The tiller of a small snow groomer hangs on one lengthwise stud and may roll 10° either way. Design the bearing between them. It is fixed in the tiller's front plate, which is brass, 3 mm thick, with a 10 mm hole.

Measure backward from the plate's front face. The stud's flange, a hexagon 8 mm across flats, ends level with that face; it is smaller than the hole, so it runs on the bearing's own end. Its journal is 5.96 mm across, and a retaining washer stands at 14.7 mm. About 0.3 mm of end play is wanted. The tiller weighs 7 N, with its centre taken at 60 mm. Two springs, one on each side of the stud, push it up with 15 N together, 6 mm in front of the plate's front face. Behind the plate there is room for 20 mm across. Movement is slow, occasional and wet, and nobody will oil it. One per machine, 25 a year.

Slow rocking without oil suits a plain bush, so I turn it from phosphor bronze, which also takes solder well.

The tiller hangs behind the plate, so the bush has to resist tipping, and 3 mm of plate would be far too short. I carry it back to 14.4 mm, which leaves the 0.3 mm of end play. The springs lift in front and so tip it the same way as the weight. The moment about its middle is 7 x 53 + 15 x 13 = 570 N mm. The edge pressure is then 6 x 570 / (6 x 14.4²) = 2.7 MPa, light for bronze.

The seat is 9.92 mm across and 3 long, flush with the plate's front, with a thin gap for solder. Behind it a flange 16 across and 2 thick squares the bush to the plate and adds soldered area. The tail is 9 mm across. Seat, flange and the 6 mm bore are turned in one chucking, so the bore stands square to the flange.

The model, in CadQuery:

```python
"""Roll bush."""

import cadquery as cq

JOURNAL_D = 6
JOURNAL_L = 16
WASHER_T = 1.6
BUSH_L = JOURNAL_L - WASHER_T
BAR_T = 3
ROLL_SEAT_D = 10

# The half section of the turned piece, as (radius, z)
ROLL_BUSH = [
    (JOURNAL_D / 2, 0),
    (ROLL_SEAT_D / 2 - 0.04, 0),
    (ROLL_SEAT_D / 2 - 0.04, BAR_T),
    (8, BAR_T),
    (8, BAR_T + 2),
    (4.5, BAR_T + 2),
    (4.5, BUSH_L),
    (JOURNAL_D / 2, BUSH_L),
]

result = cq.Workplane("XZ").polyline(ROLL_BUSH).close().revolve(360, (0, 0), (0, 1))
```
